Two side members carry a child's lap loom and hold its two cross plates apart against the warp's pull. Distances run from the member's front end.

- Plates sit on top at 0 to 50 mm and 448 to 498 mm. Each has a rebate 19 mm wide and 2 mm deep, with an R3 inner corner.
- A removable warp beam occupies 498 to 517 mm. Its end notches are 19.8 mm high with R3.4 corners, and leave 0.4 mm beside the member.
- The beam is pushed on by hand from behind, up to 2 mm off centre. When slack it may slip back 25 mm and must still be fully supported.
- Bending load: 1.7 N·m each.
- The loom must stay under 600 mm long. The front end faces the child.
- 6,000 a year.

The rebates and notches call for a 19 mm square section with R3 edges, so one moulded maple profile serves the whole length, grain lengthwise. Its section modulus is about 1,080 mm³, and 1.7 N·m gives 1.6 MPa, very little for maple.

The length is 546 mm. That leaves 29 mm behind the seated beam, of which 25.5 mm is full section, so a beam that slips back 25 mm is still fully supported.

The tail is bevelled 2 mm on all four sides at 30°, over 3.5 mm of length. With the notch's own 0.4 mm a side it catches a beam 2 mm off centre. The front end has a 1.5 mm chamfer all round, because a sawn end would be sharp in a child's lap. The router cuts both ends, two sides in each set-up.

CAD program (OpenSCAD, mm):

```openscad
// Rail.

$fn = 96;

RAIL = 19;
RAIL_R = 3;
RAIL_L = 546;
RAIL_BREAK = 1.5;  // a chamfer round the front end takes the place of sanding
LEAD = 2;          // bevel on the tail, which leads the warp beam on
LEAD_ANGLE = 30;
LEAD_L = LEAD / tan(LEAD_ANGLE);

half = [
    [RAIL / 2 - RAIL_BREAK, 0],
    [RAIL / 2, RAIL_BREAK],
    [RAIL / 2, RAIL_L - LEAD_L],
    [RAIL / 2 - LEAD, RAIL_L]
];

module outline() {
    linear_extrude(2 * RAIL, center = true)
        polygon(concat(half, [for (i = [len(half) - 1 : -1 : 0]) [-half[i][0], half[i][1]]]));
}

module rail() {
    translate([0, 0, RAIL / 2])
        intersection() {
            rotate([-90, 0, 0])
                linear_extrude(RAIL_L)
                    offset(r = RAIL_R)
                        square(RAIL - 2 * RAIL_R, center = true);
            outline();
            rotate([0, 90, 0]) outline();
        }
}

rail();
```
